The plugs of a robot's shoulder motor lie in a round cup at the motor's rear end. This part closes the cup and comes off for service.

- Motor housing: a regular octagon, 170 mm across flats, with a cup of 150 mm diameter.
- Seal: an O-ring with a 2 mm cord lies in a groove in the housing, between 152 and 158 mm diameter. It needs a flat face.
- Four M5 threads on a 165 mm circle, toward every second corner of the octagon.
- IP67, taken as 1 m of water. Nothing may stand out past the housing's sides.
- Painted like the robot.
- 2,000 a year.

Because the groove is in the housing, the lid can be a plain flat sheet: a laser-cut blank of DC01, painted, with no machining.

Thickness follows from the seal. One metre of water presses with 0.01 MPa. A 3 mm steel disc of 153 mm, simply supported, bows about 0.04 mm under that, far less than the ring's squeeze of about 0.4 mm.

The outline repeats the housing's octagon, 170 mm across flats, with corners rounded to 6 mm so that it neither overhangs nor cuts hands. The corners also give the screws their place. The four 5.5 mm holes lie wholly outside the O-ring, so water that creeps along a thread stays outside the cup.

CAD program (FreeCAD, mm):

```python
"""Shoulder motor lid."""

import math
import FreeCAD as App
import Part
from FreeCAD import Vector


def polar(radius, angle):
    return Vector(radius * math.cos(math.radians(angle)), radius * math.sin(math.radians(angle)), 0)


def circle(diameter, count, start=0):
    return [polar(diameter / 2, start + 360 * k / count) for k in range(count)]


flats = 170
MOTOR_LID = 3
bore = 5.5


def octagon(flats, thick, radius=6):
    corners = circle(flats / math.cos(math.pi / 8), 8, 22.5)
    face = Part.Face(Part.makePolygon(corners + corners[:1]))
    prism = face.extrude(Vector(0, 0, thick))
    uprights = [e for e in prism.Edges if e.BoundBox.ZLength > thick / 2]
    return prism.makeFillet(radius, uprights)


thick = MOTOR_LID
bolts = circle(flats - 5, 4, 22.5)

plate = octagon(flats, thick)
holes = [Part.makeCylinder(bore / 2, thick + 2, spot - Vector(0, 0, 1)) for spot in bolts]

result = plate.cut(holes)
Part.show(result)
```
